A GPS module, 18 x 18 x 4.6 mm and 4.5 g, has to sit on a quadcopter's upper deck with a clear view of the sky. Taking the deck's top face midway between its two front screws as datum, the screws are M2 countersunk with 3.8 mm heads at y ±16 mm and also hold the deck down, the module's centre is 7.8 mm behind them, and the battery's seat starts 25 mm behind them. Four wires leave the module's front side near its underside and end in a plug of 5 x 2.9 mm section that must pass out with them. A hard landing at about 270 m/s² pulls on the module with 1.2 N, and it should come out by hand for replacement; 300 are needed a year.

The module should snap in and out by hand, so the holder grips it by spring and needs no clip or glue. It is sintered in PA12, which stands repeated bending and needs no mould at this volume.

The frame is 22 mm square and 5.8 mm high. The module rests on its four corners 2.4 mm above the deck and stands 1.2 mm above the rim, so the holder doesn't shade it. The pocket has 0.2 mm play a side, and one rib in the middle of each wall presses in by 0.15 mm. The floor is cut away over 13 mm behind each rib, and the wall below the rim is thinned to 1.2 mm so that it can spring.

A window of 6 x 3.2 mm in the front wall passes the plug. Two ears, 2 mm thick and countersunk, use the deck's own front screws, so the holder adds no fasteners.

The part in CadQuery (millimetres):

```python
"""GPS holder. The module sits on the four corners only, so that each wall can spring behind its rib.

The origin is on the deck's top face under the module's centre, 7.8 mm behind the middle of the two front screws; the front is toward -x and z is up.
"""

import cadquery as cq

M2_CLEAR = 2.2
SINK_D = 4
FOOT_H = 2
GUARD_FLOOR, ARM_T, PLATE_T, STANDOFF_L = 2, 3.5, 2, 20
ARM_Z = FOOT_H + GUARD_FLOOR
MAIN_Z = ARM_Z + ARM_T
DECK_Z = MAIN_Z + PLATE_T
TOP_Z = DECK_Z + STANDOFF_L
ROOF_Z = TOP_Z + PLATE_T
END_X, END_Y = 46.5, 16  # the deck's end screws, from the craft's middle; the front two are at -END_X
PRINT_PLAY = 0.2
RIB_R = 0.6
RIB_GRIP = 0.15
RIB_OUT = RIB_R - RIB_GRIP
GPS_X, GPS_SIZE, GPS_H, GPS_PROUD = -38.7, 18, 4.6, 1.2
HOLDER_SIZE, HOLDER_H, HOLDER_RIM, HOLDER_WALL, EAR_T, EAR_R = 22, 5.8, 1.4, 1.2, 2, 3.3
GPS_Z = ROOF_Z + HOLDER_H + GPS_PROUD - GPS_H
SIGNAL_POLES = 4
SOCKET_W = 2.9
PLUG_PITCH = 1
PLUG_L = (SIGNAL_POLES + 1) * PLUG_PITCH


def grip_rib(height):
    """Upright, with a lead-in at each end."""
    return (
        cq.Workplane("XY")
        .circle(RIB_R)
        .extrude(height)
        .edges("%CIRCLE")
        .chamfer(RIB_GRIP + PRINT_PLAY + 0.05)
    )


def rounded_block(length, width, height, radius, z=0):
    """Upright edges rounded, standing on z."""
    return cq.Workplane("XY", origin=(0, 0, z)).rect(length, width).extrude(height).edges("|Z").fillet(radius)


ear_x, seat, pocket, inside = -END_X - GPS_X, GPS_Z - ROOF_Z, GPS_SIZE + 2 * PRINT_PLAY, HOLDER_SIZE - 2 * HOLDER_WALL
rib = grip_rib(HOLDER_RIM).val()
ribs = (
    cq.Workplane("XY", origin=(0, 0, HOLDER_H - HOLDER_RIM))
    .polarArray(GPS_SIZE / 2 + RIB_OUT, 0, 360, 4)
    .eachpoint(lambda loc: rib.moved(loc))
)
ears = (
    cq.Workplane("XY")
    .center(ear_x + 0.1, 0)
    .slot2D(2 * END_Y + 2 * EAR_R, 2 * EAR_R, 90)
    .extrude(EAR_T)
)
opening = rounded_block(inside, GPS_SIZE - 5, HOLDER_H - HOLDER_RIM, 0.5)
window_h = SOCKET_W + 0.3
window = cq.Workplane("XY", origin=(-HOLDER_SIZE / 2, 0, HOLDER_H - HOLDER_RIM - window_h)).box(
    5, PLUG_L + 1, window_h, centered=(True, True, False)
)

holder = (
    rounded_block(HOLDER_SIZE, HOLDER_SIZE, HOLDER_H, 2.5)
    .faces(">Z")
    .edges()
    .fillet(0.5)
    .union(ears)
    .cut(rounded_block(pocket, pocket, HOLDER_H, 1.5, seat))  # standard 18 mm GPS module
    .cut(opening)
    .cut(opening.rotate((0, 0, 0), (0, 0, 1), 90))
    .union(ribs)
    .cut(window)  # window for the wires, which their plug passes
    .copyWorkplane(cq.Workplane("XY", origin=(0, 0, EAR_T)))
    .pushPoints([(ear_x, END_Y), (ear_x, -END_Y)])
    .cskHole(M2_CLEAR + 0.2, SINK_D, 90)
)

result = holder
```
